- One phase lead of a rectifier, 82 A rms, from an M5 cable screw at a corner to a track at the far side of the circuit. 30,000 a year.
- Datum: screw axis; z above the heat sink.
- Screw end: seat at z 28 with a loose nut, to be covered once the case is on. The case's slot is 1.3 × 10.6 mm at x −5.4, below it a ceiling at z 20.7.
- Track end: solder area at z 5.23, x −31.3 to −22.7, y 8.5 to 16.4.
- In the way: gate links up to z 7.8; gate leads that cross from z 12.4 upwards and below that come down to their pads at y −7 to −4.8, x −26.4 to −9.3; another phase's lead at x −19.2 to −13.5, from y 8.7 upwards (from y 7.4 above z 13); the third phase's lead at x −10 to −4.3, from y 8.7 upwards. Keep 1.5 mm from all of them, under gel. Above z 14.5 a wall of the case, its face at y 7, parts the third phase's lead from this one.
- The case shifts against the track with 80 K swings.

The links below and the gate leads above leave a window from z 7.8 to 12.4. A 1 mm strip lying flat at z 9.5 to 10.5 clears them by 1.7 and 1.9 mm, so the long run goes there.

It cannot go straight to its track, because another phase's lead stands in the way. It runs past at y −2.7 to 6.3, 9 mm wide and 2.4 mm clear. Only beyond x −21.5 does it step sideways, across a bar 7.5 mm wide. Then it drops at x −30.6 into a 7 mm foot that turns back under it. The run and drop together flex when the case moves.

At 82 A the foot carries 12 A/mm². This long lead gets warm, an estimated 8 K above the track.

Copper strip stays soft enough to fold the pad over its nut. A shoulder 12.6 mm wide, 0.7 mm under the ceiling, holds the leg in.

CAD program (OpenSCAD, mm):

```openscad
// AC3 terminal.

$fn = 96;

BASE_L = 58.4;
BASE_W = 48;
BASE_T = 4;
WALL = 1.5;
TOWER_Z = 28;
NOTCH_Z = 22.2;
POLE_X = 20;
POLE_Y = 13.7;
STRIP_T = 1;
PAD_W = 10;
PAD_NOSE = 5;
LEG_X = 5.4;
PAD_R = 0.4;
HOLE_L = 6.6;
HOLE_W = 6;
PAD_GAP = 0.05;
HOLE_X = 0.2;  // keeps the hole clear of the fold
SHOULDER_W = 12.6;  // below its slot a leg widens, and cannot be pulled out
SHOULDER_GAP = 0.7;  // leaves room for the solder
AC_FOOT_W = 7;
AC_FOOT_Y = -1.5;
FOOT_L = 5.2;
DROP_X = [10.5, 1.3, -10.6];  // AC1, AC2, AC3
RUN_Z = 10;
JOG_Z = 12;
JOG_R = 0.4;
DETOUR_W = 9;  // the AC3 bar passes the AC2 leg; at 82 A it runs 8 K over the substrate
DETOUR_X = [-9, -1.5];
CERAMIC_T = 0.63;
FOIL_T = 0.3;
CERAMIC_Z = BASE_T + FOIL_T;
TRACK_Z = CERAMIC_Z + CERAMIC_T;
CHIP_Z = TRACK_Z + FOIL_T;
CEILING_Z = NOTCH_Z - WALL;
EPS = 0.01;

function unit(v) = v / norm(v);
function left_of(v) = [-v[1], v[0]];
function reverse(list) = [for (i = [len(list) - 1 : -1 : 0]) list[i]];

// One side of a strip, at a distance d to the left of a centre line with square corners bent to radius r.
function strip_side(path, r, d) =
    let (n = len(path) - 1, steps = $fn / 4)
    [
        path[0] + d * left_of(unit(path[1] - path[0])),
        for (i = [1 : n - 1])
            let (
                u = unit(path[i] - path[i - 1]),
                v = unit(path[i + 1] - path[i]),
                centre = path[i] + r * (v - u),
                rho = r - d * cross(u, v)
            )
            for (k = [0 : steps])
                let (a = 90 * k / steps)
                centre + rho * (sin(a) * u - cos(a) * v),
        path[n] + d * left_of(unit(path[n] - path[n - 1]))
    ];

// Side view of a strip of thickness t along a centre line, bent to an inside radius of t.
module section(path, t) {
    polygon(concat(strip_side(path, 1.5 * t, t / 2), reverse(strip_side(path, 1.5 * t, -t / 2))));
}

// Step of an upward edge from x = start to x = end at height y, with both corners rounded; none if the edge runs straight on.
function edge_step(start, end, y) =
    let (s = sign(end - start), steps = $fn / 4)
    abs(end - start) < EPS ? [] : [
        for (k = [0 : steps]) let (a = 90 * k / steps)
            [start + s * JOG_R * (1 - cos(a)), y - JOG_R * (1 - sin(a))],
        for (k = [0 : steps]) let (a = 90 * k / steps)
            [end - s * JOG_R * (1 - sin(a)), y + JOG_R * (1 - cos(a))]
    ];

// One edge of a jog, from its low end to its high end.
function jog_side(low, middle, high, bar, ends) = concat(
    [[low, ends[0]]],
    edge_step(low, middle, bar[0]),
    edge_step(middle, high, bar[1]),
    [[high, ends[1]]]
);

// Outline of a strip that steps from one [middle, width] to another across a bar, which may stand out as a shoulder.
module jog(low, high, bar, ends, shoulder = [0, 0]) {
    edges = [for (s = [low, high, shoulder]) if (s[1] > 0) for (side = [-1, 1]) s[0] + side * s[1] / 2];
    left = min(edges);
    right = max(edges);
    polygon(concat(
        jog_side(low[0] - low[1] / 2, left, high[0] - high[1] / 2, bar, ends),
        reverse(jog_side(low[0] + low[1] / 2, right, high[0] + high[1] / 2, bar, ends))
    ));
}

// Centre line from an upright leg, out and back, to the toe of a solder foot.
function expansion_bow(leg, heel, foot_l = FOOT_L, t = STRIP_T) =
    let (foot = CHIP_Z + t / 2)
    [[leg, RUN_Z], [heel, RUN_Z], [heel, foot], [heel + sign(leg - heel) * foot_l, foot]];

// Centre line of a terminal about its screw: pad, leg, expansion bow and foot.
function terminal_path(seat, bow) =
    let (pad = seat + PAD_GAP + STRIP_T / 2)
    concat([[PAD_NOSE, pad], [-LEG_X, pad]], bow);

AC3_PATH = terminal_path(TOWER_Z, expansion_bow(-LEG_X, DROP_X[2] - POLE_X));
foot = [POLE_Y + AC_FOOT_Y, AC_FOOT_W];
run = [(SHOULDER_W - DETOUR_W) / 2, DETOUR_W];
knee = RUN_Z + 1.5 * STRIP_T;
pad = AC3_PATH[0][1];

// Widths of the strip: leg and pad, run, foot.
module widths() {
    rotate([90, 0, 90])
        linear_extrude(height = 4 * LEG_X, center = true)
            jog(run, [0, PAD_W], [JOG_Z, CEILING_Z - SHOULDER_GAP],
                [knee - EPS, pad + STRIP_T], [0, SHOULDER_W]);
    translate([0, 0, knee - 3 * STRIP_T])
        mirror([1, -1, 0])
            linear_extrude(height = 3 * STRIP_T)
                jog(foot, run, [for (x = DETOUR_X) x - POLE_X], [-BASE_L, LEG_X]);
    translate([-BASE_L, foot[0] - foot[1] / 2, 0])
        cube([2 * BASE_L, foot[1], knee - 3 * STRIP_T + EPS]);
}

module pad_corners() {
    for (side = [0, 1])
        mirror([0, side, 0])
            translate([PAD_NOSE - PAD_R, PAD_W / 2 - PAD_R, pad - STRIP_T])
                linear_extrude(height = 2 * STRIP_T)
                    difference() {
                        square(PAD_R + EPS);
                        circle(r = PAD_R);
                    }
}

module screw_hole() {
    translate([HOLE_X, 0, pad - STRIP_T])
        linear_extrude(height = 2 * STRIP_T)
            hull()
                for (side = [-1, 1])
                    translate([side * (HOLE_L - HOLE_W) / 2, 0])
                        circle(d = HOLE_W);
}

difference() {
    intersection() {
        widths();
        rotate([90, 0, 0])
            linear_extrude(height = 2 * BASE_W, center = true)
                section(AC3_PATH, STRIP_T);
    }
    pad_corners();
    screw_hole();
}
```
